A round plate closes the underside of a robot's cast foot, and dust and splashed coolant must not get past it. We need the seal between the two. The plate is 119.2 mm across and has six 3.4 mm holes for M3 screws on a 110 mm circle. It lies in a 120 mm recess, against a flat machined ledge whose inner edge is 102 mm across. Screwed down, the plate stands 0.8 mm off the ledge. It is opened only for service. Quantity: 1,000 a year.

A flat ring is enough, since both faces are flat and the joint never moves. It is cut from 1 mm NBR sheet, which is compressed by 20% when squeezed into the 0.8 mm gap. Many cutting coolants are emulsions of mineral oil, and nothing keeps them away from this foot: EPDM would swell and soften in them, while NBR stands them. Ozone and sunlight age NBR sooner than EPDM, but under the foot the ring lies in the dark, and only its edges meet the air. A steel-rule die cuts outline, bore and holes in one stroke.

The outside follows the plate at 119.2 mm. The bore is 100.8 mm, which leaves 3 mm of rubber both inside and outside each screw hole; it overhangs the ledge by 0.6 mm, where nothing is in the way. The holes are 3.2 mm, close round the M3 screws, which keep the ring in its place.

CAD program (CadQuery, mm):

```python
"""Base gasket, cut from NBR sheet: EPDM would swell in coolants with mineral oil."""

import cadquery as cq

WELL_R = 60
WELL_SCREW_R = 55
COVER_R = WELL_R - 0.4
GASKET_T, GASKET_BORE_R, GASKET_HOLE = 1, 50.4, 3.2


gasket = (
    cq.Workplane("XY")
    .circle(COVER_R)
    .circle(GASKET_BORE_R)
    .extrude(GASKET_T)
    .cut(
        cq.Workplane("XY")
        .polarArray(WELL_SCREW_R, 30, 360, 6)
        .circle(GASKET_HOLE / 2)
        .extrude(GASKET_T)
    )
)

result = gasket
```
